Wiring in a disk drive passes from the power bay up into a closed, filtered air space through a slot in a 4 mm cast deck. This part closes the slot round the wires.

- The slot is 66 x 16 mm. Take its centre as datum.
- Fifteen leads pass side by side within 30 mm either side of the centre: fourteen are 1 to 1.8 mm thick, one is 4 mm. Among them, 5 mm to the right of the centre, runs a 9 mm interface cable.
- Leads are threaded with their plugs already on, and may be replaced in service.
- The part lies on top of the deck. A circuit board begins 15 mm in front of the centre, a wall stands 16 mm behind it, and a cover plate begins 46 mm to the left.
- The air above is at slightly higher pressure than below; a small outward leak is allowed.
- Indoor air, 10 to 40 °C. 3,000 a year.

The plugs are much thicker than the leads, so a fixed hole that passes a plug would stay open round the wire. I need lips that part and close again. Soft closed-cell EPDM foam does that, and a steel-rule die cuts it from sheet with little tooling.

The pad is 82 x 28 mm, which leaves 8 mm of foam on the deck at each end of the slot and 6 mm along each side for glue. It stays within the 15 mm to the board. At 6 mm thick, no border is narrower than the foam is thick, so the die cuts it cleanly.

A plain cut 62 mm long runs along the middle; the die parts the foam there and takes none out. It spans all the leads, and its lips overhang the slot by 8 mm on each side, so they bend aside for a plug. The 4 mm lead and the 9 mm cable press into the foam, and because the cut has no width, the lips also meet and close round the other fourteen leads. In a slit 3 mm wide they would never close on leads so thin: about 130 of its 186 mm² would stay open, as much as a 13 mm hole, and that is more than a small leak. Beside the 9 mm cable a small gap remains, which is allowed. The model shows the cut 0.1 mm wide, only to make it visible.

CAD program (FreeCAD, mm):

```python
"""Harness seal."""

import FreeCAD as App
import Part
from FreeCAD import Vector

HARNESS_SLOT = (66, 16)
HARNESS_SEAL = 6

length = HARNESS_SLOT[0] + 16
width = HARNESS_SLOT[1] + 12
seal = Part.makeBox(length, width, HARNESS_SEAL, Vector(-length / 2, -width / 2, 0))
upright = [
    e for e in seal.Edges
    if abs(e.Vertexes[0].Z - e.Vertexes[1].Z) > HARNESS_SEAL / 2
]
seal = seal.makeFillet(3, upright)

# A plain knife cut with no width; 0.1 only makes it visible in the model
slit_length = HARNESS_SLOT[0] - 4
slit = Part.makeBox(slit_length, 0.1, HARNESS_SEAL, Vector(-slit_length / 2, -0.05, 0))

result = seal.cut(slit)
Part.show(result)
```
